- Seats the door seal along the top or bottom of a service opening in a generator canopy.
- Datum: the wall's outer face, and the face of the frame rail's flange that borders the opening. The flange is flat and reaches 72 mm inward.
- The seal is a self-adhesive bulb 12 wide and 11 thick. Its back lies 48 mm inward, and it covers 2 to 14 mm from the flange. The door sinks 3 mm into it.
- At both ends the door posts carry on the same seal face. Their lips stand 1,356 mm apart.
- At two of the four places a door stay's pin sweeps across, 28.5 mm from the flange.
- The only load is the squeeze of the seal. Rain reaches the outer side.
- Two openings, each with a top and a bottom: 800 a year.

A seal needs one continuous face, and the rail's flange lies square to it. A plain angle turns the corner: one leg lies on the flange, the other stands up 48 mm inward, level with the posts' lips.

The upright leg is 24 high. It backs the whole seal with 10 mm to spare, and stays 4.5 mm under the stay's pin. The bend's outer radius of 4 leaves 10 of the seal's 12 mm on flat metal. The foot is 18 wide and ends 6 mm short of the flange's edge, which leaves room for a weld.

At 1,354 long it drops between the posts with 1 mm at each end. It has no holes and both ends are alike, so one piece fits top and bottom, on either side of the machine.

The load is light, so 2 mm DC01 is enough. It is laser-cut, folded once on the brake, and welded to the rail. Only then is it powder coated against the rain, together with the frame, as the weld would burn the coat off.

The model, in build123d:

```python
"""Sill angle.

x runs along the opening, from its middle. y = 0 is the seal's face, 48 inward of the wall's outer face, and z = 0 is the face of the rail's flange.
"""

from build123d import *

SKIN = 2
BEND_RADIUS = {0.8: 1, 1.5: 1.5, 2: 2, 3: 3, 4: 5, 5: 6, 6: 8, 8: 10, 10: 12}  # inside, by thickness
OPENING = (698, 2102)
REBATE_LIP = 24
X = Vector(1, 0, 0)
Z = Vector(0, 0, 1)


def about(size, middle=0):
    return middle - size / 2, middle + size / 2


def across(axis, at):
    """The plane square to X, Y or Z; its coordinates are the two other axes, in the order x, y, z."""
    return Plane.YZ.offset(at) if axis.X else Plane.XZ.offset(-at) if axis.Y else Plane.XY.offset(at)


def outline(plane, points):
    """A sketch through points (u, v) or (u, v, corner radius)."""
    with BuildSketch(plane) as sketch:
        with BuildLine():
            Polyline(*[p[:2] for p in points], close=True)
        make_face()
        for u, v, radius in (p for p in points if len(p) == 3):
            fillet(sketch.vertices().sort_by_distance((u, v, 0))[0], radius)
    return sketch.sketch


def prism(axis, span, points, mode=Mode.ADD):
    extrude(outline(across(axis, min(span)), points), abs(span[1] - span[0]), dir=axis, mode=mode)


def fold(axis, span, path, t, radius=None):
    """Bent sheet along an axis. The path follows one face; the metal lies to its left, or to its right if t is negative."""
    points, radius = [Vector(*p) for p in path], radius or BEND_RADIUS[abs(t)]
    normals = [Z.cross((b - a).normalized()) for a, b in zip(points, points[1:])]
    face, back = [], []
    for point, before, after in zip(points, [normals[0], *normals], [*normals, normals[-1]]):
        behind, turning = point + (before + after) * (t / (1 + before.dot(after))), before.cross(after).Z * t
        radii = [(radius + abs(t),), (radius,)] if abs(turning) > 1e-6 else [(), ()]
        face.append((point.X, point.Y, *radii[turning < 0]))
        back.append((behind.X, behind.Y, *radii[turning > 0]))
    prism(axis, span, face + back[::-1])


with BuildPart() as angle:
    fold(X, about(OPENING[1] - OPENING[0] - 2 * REBATE_LIP - 2), [(0, REBATE_LIP), (0, 0), (18, 0)], SKIN)

result = angle.part
```
